Carries one track unit and one sensor pod beside a crawler's arm. Distances run outward from the robot's middle.
- Arm: 20 mm bore from 28 to 45 mm; six 2.9 mm radial holes, 60° apart, at 41.5; a 4 mm keyway midway between two of them, reaching 11.8 mm from the axis.
- Track unit: bearings of 20 mm bore at 76–83 and 127–134; it must not shift sideways.
- Fixed gear: 20 mm bore, 113.5–125.5, with the same keyway; 8 N m.
- Pod: bearings of 17 mm bore at 137.5–142.5 and 149.5–154.5, also held sideways. Its gear has an M3 set screw at 159.2; 1 N m.
- Two flat leads run from the arm: one to the pod, one out to a slip ring that begins at 89.
- The robot's 71 N may rest on one track unit, centred at 105, with knocks of ten times that.
- Grit in use, damp in storage. Four a year.

Leads inside and bearings outside ask for a stepped tube. I turn it from hollow 303 bar, which needs no coating against damp. The 12 mm bore leaves 1.5 mm under the keyways.

The weight acts 60 mm outside the arm: 71 × 60 = 4.3 N m. On the 20/12 mm section, less the arm's six screw holes, that is about 9 MPa, or 90 MPa in a tenfold knock. The free length between arm and track is 26 mm thick. It steps down to 23.4 mm, so that it touches only the bearing's inner ring.

From there the diameters fall toward the tip, so track unit, gear and pod slide on from outside; circlip grooves at 134 and 154.5 mm hold track unit and pod. Six M2.5 threads take the arm's screws, while the keys carry the torque. The arm's key takes the gear's and the pod's together, 8 + 1 = 9 N m: 900 N at the surface, about 65 MPa on the keyway's side. Both keyways, the 10 × 5 mm lead slot and the set screw's flat lie on one side, so they are milled in one clamping.

The part in CadQuery (millimetres):

```python
"""Axle."""

import cadquery as cq

BEARINGS = {"686": (6, 13, 5), "688": (8, 16, 5), "6800": (10, 19, 5), "6803": (17, 26, 5), "6804": (20, 32, 7)}
CIRCLIPS = {6: (0.7, 5.7, 1.3, 2.7), 17: (1, 16.2, 2.3, 3.8), 20: (1.2, 19, 2.6, 4)}  # DIN 471: thickness, groove, width, lug
EDGE = 0.3  # lead-in on turned edges
SLIP = 0.04
FLAT_L = 5  # under a set screw
STRONG_H = 35
SERVO_SEAT = 1.5  # from the case of the track unit's turning servo to its pinion, which is level with the fixed gear
TRIANGLE_X, TRIANGLE_W, PLATE_T = 80, 50, 3
HUB_T = 4
AXLE_GEAR_Z = PLATE_T + STRONG_H + SERVO_SEAT
KEY_W = 4
KEY_L = 10
KEY_DEPTH = 2.5
AXLE_D, AXLE_BORE, AXLE_SHOULDER_D = 26, 12, 23.4
AXLE_FROM, AXLE_TO = 30, 169
COLLAR_KEY_Z, COLLAR_KEY_ANGLE = 36.5, 30  # between two of the arm's screws
LEAD_SLOT = (10, 5)
LEAD_SLOT_Z = 86
FIRST_HALF = 38
COLLAR_H = 7
COLLAR_SCREW_D = 2.5
POD_X = 132
POD_BEARING_Z = (5.5, 17.5)
POD_SET_Z = 27.2
POD_FLAT = 8

POD_BOSS_TO = POD_BEARING_Z[1] + BEARINGS["6803"][2]
COLLAR_SCREW_Z, COLLAR_SCREWS = FIRST_HALF + COLLAR_H / 2, range(0, 360, 60)
AXLE_SEAT_D, AXLE_TIP_D = BEARINGS["6804"][0], BEARINGS["6803"][0]
KEY_Z, KEY_FLOOR = TRIANGLE_X + AXLE_GEAR_Z, AXLE_SEAT_D / 2 - KEY_DEPTH


def circlip_groove(shaft, z):
    """Corners (radius, z) of a DIN 471 groove that begins at z."""
    thickness, groove = CIRCLIPS[shaft][:2]
    end = z + thickness + 0.1
    return [(shaft / 2, z), (groove / 2, z), (groove / 2, end), (shaft / 2, end)]


def make_axle():
    collar_r, body_r, shoulder_r = (AXLE_SEAT_D - SLIP) / 2, AXLE_D / 2, AXLE_SHOULDER_D / 2
    seat_r, tip_r, bore_r = AXLE_SEAT_D / 2, AXLE_TIP_D / 2, AXLE_BORE / 2
    collar_to = FIRST_HALF + COLLAR_H
    shoulder_to = TRIANGLE_X - HUB_T
    shoulder_from = shoulder_to - 1
    shoulder_edge = (shoulder_to - shoulder_from) / 4
    seat_to = POD_X + POD_BEARING_Z[0]

    # half section: radius, z
    outline = [
        (bore_r + EDGE, AXLE_FROM),
        (collar_r - EDGE, AXLE_FROM),
        (collar_r, AXLE_FROM + EDGE),
        (collar_r, collar_to),
        (body_r - EDGE, collar_to),
        (body_r, collar_to + EDGE),
        (body_r, shoulder_from - EDGE),
        (body_r - EDGE, shoulder_from),
        (shoulder_r, shoulder_from),
        (shoulder_r, shoulder_to - shoulder_edge),
        (shoulder_r - shoulder_edge, shoulder_to),
        (seat_r, shoulder_to),
        *circlip_groove(AXLE_SEAT_D, TRIANGLE_X + TRIANGLE_W + HUB_T),
        (seat_r, seat_to - EDGE),
        (seat_r - EDGE, seat_to),
        (tip_r, seat_to),
        *circlip_groove(AXLE_TIP_D, POD_X + POD_BOSS_TO),
        (tip_r, AXLE_TO - EDGE),
        (tip_r - EDGE, AXLE_TO),
        (bore_r + EDGE, AXLE_TO),
        (bore_r, AXLE_TO - EDGE),
        (bore_r, AXLE_FROM + EDGE),
    ]
    axle = cq.Workplane("XZ").polyline(outline).close().revolve(360, (0, 0), (0, 1))

    for z, slot, floor in (
        (COLLAR_KEY_Z, (KEY_L, KEY_W), KEY_FLOOR),
        (KEY_Z, (KEY_L, KEY_W), KEY_FLOOR),
        (LEAD_SLOT_Z, LEAD_SLOT, 0),
    ):
        axle = axle.cut(cq.Workplane("YZ", origin=(floor, 0, z)).slot2D(*slot, 90).extrude(AXLE_D / 2))

    # flat for the pod gear's set screw
    axle = axle.cut(
        cq.Workplane("XY", origin=(POD_FLAT, 0, POD_X + POD_SET_Z))
        .box(2, AXLE_TIP_D, FLAT_L, centered=(False, True, True))
    )

    screw_hole = cq.Workplane("YZ", origin=(0, 0, COLLAR_SCREW_Z)).circle(COLLAR_SCREW_D / 2).extrude(AXLE_SEAT_D / 2)
    for angle in COLLAR_SCREWS:
        axle = axle.cut(screw_hole.rotate((0, 0, 0), (0, 0, 1), angle - COLLAR_KEY_ANGLE))
    return axle


result = make_axle()
```
